Each end of a pool cleaner's brush roller is closed by one of these, 80,000 a year, which carries the drive from a square shaft end into the core and keeps fourteen blade strips from sliding out. Taking the core's end face as zero, the core is a tube of 54 mm outside and 42 mm inside, with three keys 3 mm wide that reach in to a radius of 17 mm, and strip slots open at the end between radii of 23 and 27 mm. The shaft's square is 8.25 mm at 8 mm outside that face and tapers slightly to its tip 10 mm inside; at 8.1 mm outside, the shaft steps up to a round shoulder of 11.2 mm; the hull begins about 11 mm outside, a jam brings 1.9 N m, and the core must fill and drain quickly.

Three jobs give three diameters. A flange of 66 mm covers the slots and the feet of the strips. A spigot of 41.5 mm centres the disc in the core, with three slots 3.5 mm wide for the keys. A hub of 15.5 mm takes the square. Acetal is stiff enough to hold the square's corners and moulds all of it at once.

The square hole runs through flange and spigot, 18 mm in all, which spreads the 1.9 N m along the shaft's flats. It is 0.15 mm wider than the shaft and has the same taper, so the shaft slides in from outside.

The flange is 8 mm wide, which stays about 3 mm clear of the hull and ends 0.1 mm short of the shaft's shoulder, so that the shoulder holds the disc on the core. It is hollowed to a 2.5 mm floor to keep the wall even. Six holes of 7.5 mm round the hub let water in and air out. Only the air above the highest hole can stay, at most about 25 ml, which lifts the front by 0.25 N; a closed core would lift it by about 3 N.

The model, in CadQuery:

```python
"""Brush disc. Closes the slots of the core, and takes the square end of the shaft."""

import math
import cadquery as cq


def tan(angle):
    return math.tan(math.radians(angle))


WALL = 2.5
DRAFT = 1
CORNER_R = 1.2
TIGHT_R = 0.8
CORE_BORE_R = 21
CORE_KEY = 3
DISC_R, DISC_W, BRUSH_SQUARE = 33, 8, 8
DISC_VENTS, DISC_VENT_R, DISC_VENT_D = 6, 13, 7.5


def turned(*points):
    """A solid turned about the z axis from a profile of (radius, z) points."""
    return cq.Workplane("XZ").polyline(points).close().revolve(360, (0, 0, 0), (0, 1, 0))


disc = turned(
    (0, 0),
    (DISC_R, 0),
    (DISC_R - DISC_W * tan(DRAFT), DISC_W),
    (DISC_R - WALL, DISC_W),
    (DISC_R - WALL - (DISC_W - WALL) * tan(DRAFT), WALL),
    (0, WALL),
)
disc = disc.edges(cq.selectors.NearestToPointSelector((0, 0, WALL))).fillet(CORNER_R)

# spigot and hub
slots = (
    cq.Workplane("XY", origin=(0, 0, -11))
    .polarArray(CORE_BORE_R - 2, 0, 360, 3)
    .rect(6, CORE_KEY + 0.5)
    .extrude(12, taper=0.7)
)
spigot = turned(
    (CORE_BORE_R - 0.25, 0),
    (CORE_BORE_R - 0.25 - 10 * tan(0.7), -10),
    (CORE_BORE_R - 2.65, -10),
    (CORE_BORE_R - 2.65 - 10 * tan(DRAFT), 0),
).cut(slots)
hub = turned(
    (0, -10),
    (15.5 / 2 - 10 * tan(0.6), -10),
    (15.5 / 2, 0),
    (15.5 / 2 - DISC_W * tan(0.6), DISC_W),
    (0, DISC_W),
)
disc = disc.union(spigot).union(hub)
disc = disc.edges("%CIRCLE").filter(
    lambda e: e.radius() < CORE_BORE_R - 2.5 and -1 < e.Center().z < WALL + 1
).fillet(TIGHT_R)

top = cq.Workplane("XY", origin=(0, 0, DISC_W))
disc = (
    disc.copyWorkplane(top)
    .rect(BRUSH_SQUARE + 0.4, BRUSH_SQUARE + 0.4)
    .cutBlind(-(DISC_W + 11), taper=0.6)
)
# the core floods and drains through them
disc = disc.copyWorkplane(top).polarArray(DISC_VENT_R, 0, 360, DISC_VENTS).hole(DISC_VENT_D)

result = disc
```
